A small solenoid has to free a heavily loaded lever in an electric strike. This arm is the hook between them. It must not be pushed open, or drawn tighter, by the load. 3,000 a year, running dry and in any position.

Measure from its pivot: a fixed pin 8.94 mm in diameter, with 6.3 mm under the head.

- Lever to be held: 6 mm thick; its end is 6 wide, from 8 to 14 mm behind the pivot. That end lies at pivot height at the rear and 1.3 higher at the front. It pushes straight back with 3.3 kN.
- Solenoid plunger: 3 mm rod, 35.5 behind the pivot, its end 1.3 below pivot height at rest. It rises 4 mm with 2 N.
- Return spring: 4 mm outside, fitted length 11, seated 25.5 behind and 12 above the pivot, pushing down with 0.75 N.

The hook must clear the lever by at least 0.3 mm.

The hook's face stands 15 mm behind the pivot and meets the lever just below pivot height. The load line therefore passes almost through the pivot and hardly turns the arm; friction at the hook holds the rest.

The plunger works at 35.5 mm, so 4 mm of stroke lifts the hook 4 x 15 / 35.5 = 1.7 mm. A bite of 1.3 mm leaves 0.4 mm clear. The same ratio multiplies the plunger's force by 2.4 against friction at the hook.

That does not free the lever while it is loaded. The return spring takes 0.75 x 25.5 = 19 of the plunger's 2 x 35.5 = 71 N mm, which leaves 3.5 N at the hook. At a friction of 0.15, at the hook and at the pin, this slides it off a lever that pushes with (71 - 19) / (0.15 x (15 + 4.5)) = 18 N; at 3.3 kN the friction is about 500 N at the hook and as much again at the pin, 4.5 mm from its centre, and the plunger would need (500 x 15 + 500 x 4.5 + 19) / 35.5 = 275 N. So the arm as drawn misses its first need. Other leverage would not help: to slide 1.3 mm against 500 N takes 650 N mm of work, and the plunger gives 2 x 4 = 8. Nor would a roller at the hook, since the pin alone resists with 500 x 4.5 = 2,250 N mm and the plunger has 71. A hook face sloped to help would let the load push the arm open.

No arm on this pin meets the need with this solenoid, so the lead engineer has to choose before the arm is made: a geared motor in the solenoid's place, which lifts the tail with more than 275 N and lets the spring return it; further catches between this hook and the solenoid, until the last one holds well under 18 N; or a strike that frees only an unloaded door, if the buyer agrees to that. The first two need a new layout of the strike. A strike with the present arm opens only once the door is let go or drawn shut, never while someone leans on it to come in, and its instructions must say so.

The arm passes over the lever's end with a throat 2.2 mm high, 0.9 mm above its highest corner. The neck above is 6.5 x 6 mm. Its centre lies 6 mm off the load line, so bending and tension add up to about 550 MPa.

That asks for a hardened steel: 6 mm 42CrMo4, laser-cut, with hook and bore machined before hardening and the bore ground after. The spring sits in a drilled pocket in the tail.

The model, in CadQuery:

```python
"""Latch arm."""

import cadquery as cq

ARM_T = 6
ARM_BORE = 9
BORE_LEAD = 0.6
LATCH_PIVOT = (-41.5, 28)
LATCH_HUB = 7
HOOK_X = -56.5
HOOK_BITE = 1.3
THROAT = 2.2
SPRING_POCKET = 4.4
LATCH_SPRING = {"wire": 0.3, "active_coils": 12, "free_length": 16.5, "fitted_length": 11}
LATCH_SEAT = (-67, 40)
TAIL_H, NECK_H = 5.5, 6.5  # of the latch arm
SOLENOID_X = -77
ROD_D = 3


def arm_bore(body):
    """Its mouth leads the pin's journal in."""
    return (
        body.faces(">Z").workplane(origin=(0, 0, 0))
        .cskHole(ARM_BORE, ARM_BORE + 2 * BORE_LEAD, 90)
    )


def latch_arm_blank():
    """The held lever's end meets the hook just below the pivot's height, so that load hardly turns the arm."""
    hook, end, top = HOOK_X - LATCH_PIVOT[0], SOLENOID_X - ROD_D - LATCH_PIVOT[0], THROAT + NECK_H
    seat = LATCH_SEAT[0] - LATCH_PIVOT[0]
    return (
        cq.Workplane("XY")
        .polyline([(0, 0), (3, 6), (-1, top), (hook - 2, top), (seat + 4, TAIL_H), (seat - 4, TAIL_H), (end, THROAT),
                   (end, -HOOK_BITE), (hook, -HOOK_BITE), (hook, THROAT), (0, THROAT)])
        .close()
        .extrude(ARM_T)
        .union(cq.Workplane("XY").circle(LATCH_HUB).extrude(ARM_T))
        .edges("|Z").filter(lambda e: e.Center().y > 1)
        .fillet(1)
    )


spring_pocket = (
    cq.Workplane("XZ", origin=(LATCH_SEAT[0] - LATCH_PIVOT[0], LATCH_SEAT[1] - LATCH_PIVOT[1], ARM_T / 2))
    .circle(SPRING_POCKET / 2)
    .extrude(LATCH_SPRING["fitted_length"])
)

result = arm_bore(latch_arm_blank()).cut(spring_pocket)
```
